This is the outer sheet of a lift-up hood over a laser work space. Shut, it continues a curved front of 940 mm radius; all positions are from that curve's centre.

- The opening is 632 mm wide. Two arms carry the skin from behind: outer faces 630 mm apart, inner faces 614 mm.
- Below, it rests on a flat rubber strip 105 mm above the centre, 904 to 930 mm in front of it.
- Above, it must press lightly on a foam face 761.5 mm in front, 538 to 548 mm up.
- A 316 x 95 mm filter pane sits behind it at 29 degrees, held by M4 studs at ±145 mm and ±2 degrees.
- A hand pocket, 208 x 50 mm outside, sits behind it at 9 degrees.

The hinges allow this sheet 2 kg. It must be opaque. Build rate: 40 a year.

The mass limit settles the material. In 2 mm 5052 aluminium the sheet weighs about 1.6 kg; the same sheet in steel would be 4.7 kg. 5052 also folds and welds well, which suits the arms and pocket.

It is laser-cut, rolled to 940 mm radius and folded. A 10 mm flat at each end of the curve gives the press brake a straight seat beside the bend.

The skin is 630 mm wide, 1 mm clear each side. The lower lip is 20 mm deep and lies wholly on the rubber strip. The upper lip turns back through 130 degrees and enters the foam by 1.5 mm. It is only 613.6 mm wide, so it ends between the arms.

The window is a 255 x 55 mm slot, which the pane overlaps by 20 mm or more all round. The hand opening is 196 x 36 mm, leaving metal in front of the pocket's edges to weld to.

The part in CadQuery (millimetres):

```python
"""Hood skin, drawn shut: x = 0 is its middle, y runs to the rear and z up; the front curve's centre is at y = 940, z = 720."""

import math
import cadquery as cq

RIGHT = (1, 0, 0)
BOTH = (-1, 1)


def polar(radius, angle):
    return cq.Vector(radius * math.cos(math.radians(angle)), radius * math.sin(math.radians(angle)))


def span(middle, size):
    return middle - size / 2, middle + size / 2


def walk(point, heading, moves):
    """Stations (point, heading) at the start, middle and end of each move: a flat's length, or (radius, degrees to the right)."""
    stations = [(cq.Vector(point), heading)]
    for move in moves:
        start, heading = stations[-1]
        if isinstance(move, tuple):
            radius, angle = math.copysign(move[0], move[1]), move[1]
            centre = start + polar(radius, heading - 90)
            stations += [(centre - polar(radius, heading - part - 90), heading - part) for part in (angle / 2, angle)]
        else:
            stations += [(start + polar(part, heading), heading) for part in (move / 2, move)]
    return stations


def walk_back(point, heading, moves):
    """Where a strip starts that reaches the point by these moves."""
    start, heading = walk(point, heading + 180, [(m[0], -m[1]) if isinstance(m, tuple) else m for m in reversed(moves)])[-1]
    return start, heading - 180


def strip(point, heading, moves, thickness, half):
    """A bent sheet, so wide to each side of x = 0: one face follows the moves, and the metal lies to its right."""
    stations = walk(point, heading, moves)
    top, under = [[p + polar(depth, h - 90) for p, h in stations] for depth in (0, thickness)]
    section = cq.Workplane("YZ").moveTo(top[0].x, top[0].y)
    for k, move in enumerate(moves):
        middle, end = top[2 * k + 1], top[2 * k + 2]
        if isinstance(move, tuple):
            section = section.threePointArc(middle, end)
        else:
            section = section.lineTo(end.x, end.y)
    section = section.lineTo(under[-1].x, under[-1].y)
    for k, move in reversed(list(enumerate(moves))):
        middle, end = under[2 * k + 1], under[2 * k]
        if isinstance(move, tuple):
            section = section.threePointArc(middle, end)
        else:
            section = section.lineTo(end.x, end.y)
    return section.close().extrude(half, both=True)


FRONT_RADIUS = 940
FRONT_SPRING = 720


def on_front(angle, depth=0):
    """(y, z) of the point so many degrees up the curved front and so deep under it."""
    offset = polar(FRONT_RADIUS - depth, 180 - angle)
    return FRONT_RADIUS + offset.x, FRONT_SPRING + offset.y


def front_place(angle):
    """A workplane on the middle of the curved front: z looks out, y up along it."""
    out = polar(1, 180 - angle)
    return cq.Workplane(cq.Plane(origin=(0, *on_front(angle)), xDir=RIGHT, normal=(0, out.x, out.y)))


def front_band(angles, depths, half):
    """The sector between two angles and two depths of the curved front."""
    moves = [(FRONT_RADIUS - depths[0], angles[1] - angles[0])]
    return strip(on_front(angles[0], depths[0]), 90 - angles[0], moves, depths[1] - depths[0], half)


HOOD_SKIN, HOOD_HALF, HOOD_ANGLES, HOOD_FLAT, HOOD_LIP, HOOD_TOP_LIP = 2, 315, (7.3, 34.6), 10, 20, (130, 12)
HOOD_LEAD = [HOOD_LIP, (2 * HOOD_SKIN, 90 + HOOD_ANGLES[0]), HOOD_FLAT]
ARM = 8
WINDOW_ANGLE = 29
WINDOW = (255, 55)
GRIP_ANGLE = 9
GRIP_MOUTH = (196, 1.1)
LIP_HALF = HOOD_HALF - ARM - 0.2


def window_opening():
    return front_place(WINDOW_ANGLE).slot2D(*WINDOW).extrude(12, both=True)


start = walk_back(on_front(HOOD_ANGLES[0]), 90 - HOOD_ANGLES[0], HOOD_LEAD)
face = [*HOOD_LEAD, (FRONT_RADIUS, HOOD_ANGLES[1] - HOOD_ANGLES[0]), HOOD_FLAT]
top_lip = [(2 * HOOD_SKIN, HOOD_TOP_LIP[0]), HOOD_TOP_LIP[1]]

skin = (
    strip(*start, face, HOOD_SKIN, HOOD_HALF)
    .union(strip(*walk(*start, face)[-1], top_lip, HOOD_SKIN, LIP_HALF))
    .cut(front_band(span(GRIP_ANGLE, 2 * GRIP_MOUTH[1]), (-1, 4), GRIP_MOUTH[0] / 2))
    .cut(window_opening())
)
for j in BOTH:
    studs = (
        front_place(WINDOW_ANGLE + j * 2)
        .workplane(offset=1)
        .pushPoints([(i * 145, 0) for i in BOTH])
        .circle(4 / 2)
        .extrude(-5)
    )
    skin = skin.cut(studs)

result = skin
```
